- Holds a propeller motor under the roof between a pool robot's hulls. Two to a robot, 40,000 a year.
- Datum: the shaft axis at the nacelle's aft face; x runs aft, z up.
- Roof: its underside is at z 63, with 2.4 mm pilot holes at x -40 and -16, y ±24, and a 12 mm lead hole at x -35.5.
- Potted stator: 30 mm in diameter, from x -27 to -2.2. Its lead leaves the front face with a 10 mm plug already on.
- Front bush: 5.5 mm in diameter, with its flange seated at x -30. It is lubricated by water.
- Aft cap: carries the other bush on a 30 mm spigot, and has screws at z ±21.2.
- Loads: 1.9 N of thrust; 15 mN m of torque, 35 at peak.
- Permanently in pool water, partly in sun.

Both bushes must lie on one axis, and the motor must hang 63 mm below the roof. One ASA moulding does this: a 35 mm body, a hollow strut and a flange.

The thrust is a light load. 1.9 N x 63 mm = 120 N mm, which over screws 24 mm apart is 5 N on a pair. Walls of 2 to 2.5 mm are ample, and the 3 mm flange takes four screws.

The stator's seat is 30.1 mm wide at its front end and 30.7 mm at the mouth, to leave room for glue. Four small ribs in it touch the stator and the cap's spigot, and so centre both on the same axis. The front bush is pressed into a boss in the same bore. A 2.4 mm hole in the nose lets water reach it.

The strut is 31 x 16 mm outside, with a way through it that is 26 x 11 mm at the motor and widens to 27.2 x 12.2 mm at the roof. The 10 mm plug passes up this way as the stator goes in.

The mould splits along the strut. One slide draws the motor bore and another the flange and the way.

The model, in OpenSCAD:

```openscad
// Nacelle.

$fn = 96;
eps = 0.01;

WALL = 2.5;  // nose
CORE_DRAFT = 0.6;  // degrees, on the flange, the strut's way and the pilot holes
PILOT = 2.4;
CLEAR = 3.3;
BOSS_D = 6.4;
EAR_T = 3.0;
ROOF_Z = 122;
THRUSTER_Z = 59;
NACELLE_D = 35;
NACELLE_L = 46;
STRUT_X = -28;
STRUT_L = 31;
STRUT_T = 16;
STRUT_WAY = [26, 11];
STRUT_SCREWS = [for (x = [-12, 12], y = [-24, 24]) [STRUT_X + x, y]];
CAP_SCREW_R = 21.2;
STATOR_D = 30;
STATOR_X = -27;
BUSH_X = -30;
BUSH_D = 5.5;
BUSH_L = 4;

r = NACELLE_D / 2;
flange = ROOF_Z - THRUSTER_Z;
seat = STATOR_D / 2 + 0.05;

function arc(centre, radius, from, to, steps = 24) =
    [for (i = [0:steps]) let (a = from + (to - from) * i / steps)
        centre + radius * [cos(a), sin(a)]];

// Lays the XY plane into YZ, with z along the nacelle's axis.
module along_x() {
    rotate([90, 0, 90]) children();
}

// A rounded rectangle that narrows toward its top by the draft.
module pad(length, width, radius, h, draft = 0, inset = 0) {
    hull()
        for (x = [-1, 1], y = [-1, 1])
            translate([x * (length / 2 - radius), y * (width / 2 - radius), 0])
                cylinder(r1 = radius - inset, r2 = radius - inset - h * tan(draft), h = h);
}

// A slot with round ends, lying along x.
module oval(length, width, h, draft = 0) {
    pad(length, width, min(length, width) / 2 - 0.1, h, draft);
}

module shell() {
    nose = 13;
    along_x() rotate_extrude()
        polygon(concat(
            [[0, -NACELLE_L]],
            arc([r - nose, nose - NACELLE_L], nose, -90, 0),
            [[r, 0], [0, 0]]
        ));
}

// The seat of the stator, and the boss of the front bush with its water hole.
module nacelle_bore() {
    bush = BUSH_D / 2;
    floor_x = WALL - NACELLE_L;
    round_r = 9;
    lean = atan(0.3 / (STATOR_X - floor_x));
    centre = [seat - 1.1 - round_r * (1 - sin(lean)) / cos(lean), floor_x + round_r];
    along_x() rotate_extrude()
        polygon(concat(
            [[0, 1], [seat + 0.9, 1], [seat + 0.3, -0.5], [seat, STATOR_X], [seat - 0.8, STATOR_X]],
            arc(centre, round_r, -lean, -90),
            [[4.8, floor_x], [4.6, BUSH_X], [bush + 0.3, BUSH_X], [bush - 0.02, BUSH_X - 0.3],
             [bush - 0.02, BUSH_X - BUSH_L], [bush - 0.3, floor_x], [1.2, floor_x],
             [1.2, -NACELLE_L - 1], [0, -NACELLE_L - 1]]
        ));
}

module ears() {
    difference() {
        translate([STRUT_X, 0, flange])
            hull()
                for (side = [-1, 1])
                    rotate([-90 * side, 0, 0])
                        pad(34, 2 * EAR_T, 1, 29.5, CORE_DRAFT, inset = -STRUT_SCREWS[3][1] * tan(CORE_DRAFT));
        translate([-60, -40, flange]) cube([70, 80, 5]);
    }
}

module cap_bosses() {
    along_x()
        for (side = [-1, 1]) {
            translate([0, side * CAP_SCREW_R, -10.5]) cylinder(d = BOSS_D, h = 10.5);
            translate([0, 0, -10]) linear_extrude(10)
                polygon([[-1.2, side * 16], [1.2, side * 16],
                         [1.1, side * CAP_SCREW_R], [-1.1, side * CAP_SCREW_R]]);
        }
}

// four crush ribs centre the stator and the cap's spigot on one axis; the glue lies between them
module crush_ribs() {
    along_x() difference() {
        for (turn = [45:90:315])
            rotate(turn) translate([0, 0, STATOR_X - eps]) linear_extrude(-STATOR_X + eps)
                polygon([[STATOR_D / 2 - 0.01, -0.5], [STATOR_D / 2 - 0.01, 0.5],
                         [seat + 0.8, 1.2], [seat + 0.8, -1.2]]);
        translate([0, 0, -1]) cylinder(r1 = seat - 0.5, r2 = seat + 0.5 + eps, h = 1 + eps);
    }
}

difference() {
    union() {
        difference() {
            union() {
                shell();
                translate([STRUT_X, 0, 10]) oval(STRUT_L, STRUT_T, flange - 11);
                ears();
                cap_bosses();
            }
            nacelle_bore();
        }
        crush_ribs();
    }

    // the lead leaves the stator's front face, and is drawn up here as the stator goes in
    translate([STRUT_X, 0, 8]) oval(STRUT_WAY[0], STRUT_WAY[1], flange - 7, -CORE_DRAFT);

    along_x()
        for (side = [-1, 1])
            translate([0, side * CAP_SCREW_R, -8.5])
                cylinder(r1 = PILOT / 2 - 8.5 * tan(CORE_DRAFT), r2 = PILOT / 2 + eps * tan(CORE_DRAFT), h = 8.5 + eps);

    for (p = STRUT_SCREWS)
        translate([p[0], p[1], flange - 4]) cylinder(d = CLEAR, h = 4 + eps);
}
```
